Design the output shaft of a small winch, with its gear. Heights are from the underside of the lower bearing. Two ball bearings with 6 mm bores sit at 0 to 3 and 29.3 to 34.3; the shaft must slide out of both by hand. A 10-tooth pinion, module 0.5, shifted out by 0.4, drives it at 10.75 mm centres with a reduction of 3.3:1, its teeth between 22.5 and 26.8. On the pinion's axis turn wheels of 14.2 mm (19.25 to 20.35) and 14.5 mm (26.8 to 29.0). The cavity allows a radius of 8.7. A spool starts at 35.4 and bears on the shaft's end at 39.2, by the 25-tooth servo spline, 5.9 mm across, with an M3 screw. At stall the torque is 2.0 N m and the line pulls 282 N sideways at 49.4. 1,500 a year.

One piece carries gear, journals and spline, so nothing between them can slip. I use 16MnCr5, case-hardened: hard teeth and journals over a tough core.

The weakest section is the 5.25 mm neck under the spline, bored through by the M3 thread. The line bends it with 282 x 14.7 = 4,100 N mm, about 325 MPa, and the torque adds 78 MPa of shear.

The wheel has 33 teeth, 4 mm wide and 17.1 mm over the tips. Below it the shank is 6.2 mm, which passes the lower wheel by 0.57 mm. A 6.7 mm collar above passes the other by 0.16.

Journals of 5.995 mm slide in the bearings. A 7.2 mm shoulder rests on the lower one. The spline is smaller than the journal, so the upper bearing goes over it. A 4.5 mm hole, 26 mm deep from below, saves weight and leaves 0.75 mm of wall at the lower journal.

CAD program (CadQuery, mm):

```python
"""Output gear. The output wheel on z = 0, between its two journals and under the spline.

The part's z = 0 is the brief's height 22.5. The heights among the constants are 7 mm more than the brief's.
"""

import math
import cadquery as cq


class Gear:
    def __init__(self, module, teeth, shift, z0, z1, backlash=0.02):
        self.module, self.teeth, self.shift = module, teeth, shift
        self.z0, self.z1, self.backlash = z0, z1, backlash


class Bearing:
    def __init__(self, d, width, rings, ball, z):
        self.d, self.width, self.rings, self.ball, self.z = d, width, rings, ball, z


LEAD_IN = 0.3
SHIFT, TIP_CUT, WIDE_BACKLASH, PRESSURE_ANGLE = 0.4, 0.1, 0.05, 20.0
OUTPUT_WHEEL = Gear(0.5, 33, -SHIFT, 29.5, 33.5, WIDE_BACKLASH)
TOP_PLAY = 0.15
BUSH_Z = 36.3
BEARING_BORE, LOWER_BEARING, UPPER_BEARING = 6.0, Bearing(12.0, 3.0, (7.7, 10.2), 1.6, 7.0), Bearing(15.0, 5.0, (8.4, 12.6), 2.8, BUSH_Z)
JOURNAL_D = BEARING_BORE - 0.005  # g5: the shaft slides through both bearings, so the top case and the gears lift off by hand
SHANK_D, SHOULDER_D, SHOULDER_L, OUTPUT_COLLAR_D, OUTPUT_HOLLOW_D, OUTPUT_HOLLOW_L = 6.2, 7.2, 1.0, 6.7, 4.5, 26.0
SPLINE_TEETH, SPLINE_D, SPLINE_ROOT, SPLINE_Z, SHAFT_TOP = 25, 5.9, 5.3, 42.5, 46.2  # the 25-tooth servo spline
SPLINE_GROOVE, RELIEF_D, RELIEF_W = (0.06, 0.62), 5.25, 0.8  # the V grooves' width at root and tip, and the neck that they run out into
SPOOL_SCREW_D = 3.0
TAP_DEPTH = 5.5
TAP_DRILL_D = 2.5
TAP_DRILL_DEPTH = 7.0


def polar(r, angle):
    return r * math.cos(angle), r * math.sin(angle)


def tip_d(gear):
    return gear.module * (gear.teeth + 2 + 2 * gear.shift - 2 * TIP_CUT * (gear.shift > 0))


def teeth(gear):
    """The outline of an involute spur gear with rounded roots, and a tooth on +x."""
    alpha, pitch, pitch_r = math.radians(PRESSURE_ANGLE), 2 * math.pi / gear.teeth, gear.module * gear.teeth / 2
    base_r, tip_r = pitch_r * math.cos(alpha), tip_d(gear) / 2
    root_r = pitch_r + (gear.shift - 1.25) * gear.module
    foot_r = max(base_r, root_r + 0.25 * gear.module)
    mid_r = (foot_r + tip_r) / 2
    thickness = gear.module * (math.pi / 2 + 2 * gear.shift * math.tan(alpha)) - gear.backlash

    def flank(r, tooth, side):
        roll = math.acos(base_r / r)
        return polar(r, tooth * pitch + side * (thickness / (2 * pitch_r) + math.tan(alpha) - alpha - math.tan(roll) + roll))

    outline = cq.Workplane("XY").moveTo(*flank(foot_r, 0, -1))
    for k in range(gear.teeth):
        outline = (
            outline.threePointArc(flank(mid_r, k, -1), flank(tip_r, k, -1))
            .threePointArc(flank(tip_r, k, 0), flank(tip_r, k, 1))
            .threePointArc(flank(mid_r, k, 1), flank(foot_r, k, 1))
            .threePointArc(polar(root_r, (k + 0.5) * pitch), flank(foot_r, k + 1, -1))
        )
    return outline.close()


def serration(outer_d, inner_d, play=0.0):
    """The corners of the spline, or of its socket, whose flanks stand off by the play: four for each V groove."""
    def half_angle(d):
        across = SPLINE_GROOVE[0] + (SPLINE_GROOVE[1] - SPLINE_GROOVE[0]) * (d - SPLINE_ROOT) / (SPLINE_D - SPLINE_ROOT)
        return (across - 2 * play) / d

    groove = [(outer_d, -1), (inner_d, -1), (inner_d, 1), (outer_d, 1)]
    return [polar(d / 2, 2 * math.pi * k / SPLINE_TEETH + side * half_angle(d)) for k in range(SPLINE_TEETH) for d, side in groove]


def turned(*corners):
    """A half section from (diameter, z) corners, revolved about z."""
    return cq.Workplane("XZ").polyline([(d / 2, z) for d, z in corners]).close().revolve(360, (0, 0, 0), (0, 1, 0))


def width(gear):
    return gear.z1 - gear.z0


z = OUTPUT_WHEEL.z0
foot, shoulder, collar = LOWER_BEARING.z - z, LOWER_BEARING.z + LOWER_BEARING.width - z, UPPER_BEARING.z - TOP_PLAY - z
neck, spline, top = SPLINE_Z - RELIEF_W - z, SPLINE_Z - z, SHAFT_TOP - z

lead_in = turned((SPLINE_D - 2 * LEAD_IN - 0.2, top + 0.1), (SPLINE_D + 0.2, top - LEAD_IN - 0.1), (SPLINE_D + 0.2, top + 0.1))
shaft = turned((0, foot), (JOURNAL_D - 2 * LEAD_IN, foot), (JOURNAL_D, foot + LEAD_IN), (JOURNAL_D, shoulder), (SHOULDER_D, shoulder),
               (SHOULDER_D, shoulder + SHOULDER_L), (SHANK_D, shoulder + SHOULDER_L), (SHANK_D, 0), (OUTPUT_COLLAR_D, 0), (OUTPUT_COLLAR_D, collar), (JOURNAL_D, collar),
               (JOURNAL_D, neck - (JOURNAL_D - RELIEF_D) / 2), (RELIEF_D, neck), (RELIEF_D, spline), (0, spline))

result = (
    cq.Workplane("XY", origin=(0, 0, spline))
    .polyline(serration(SPLINE_D, SPLINE_ROOT)).close()
    .extrude(top - spline)
    .cut(lead_in)
    .union(shaft)
    .union(teeth(OUTPUT_WHEEL).extrude(width(OUTPUT_WHEEL)))
    .faces(">Z").workplane(origin=(0, 0, 0)).hole(SPOOL_SCREW_D, TAP_DEPTH)
    .faces(">Z").workplane(origin=(0, 0, 0)).hole(TAP_DRILL_D, TAP_DRILL_DEPTH)
    .faces("<Z").workplane(origin=(0, 0, 0)).hole(OUTPUT_HOLLOW_D, OUTPUT_HOLLOW_L)
)
```
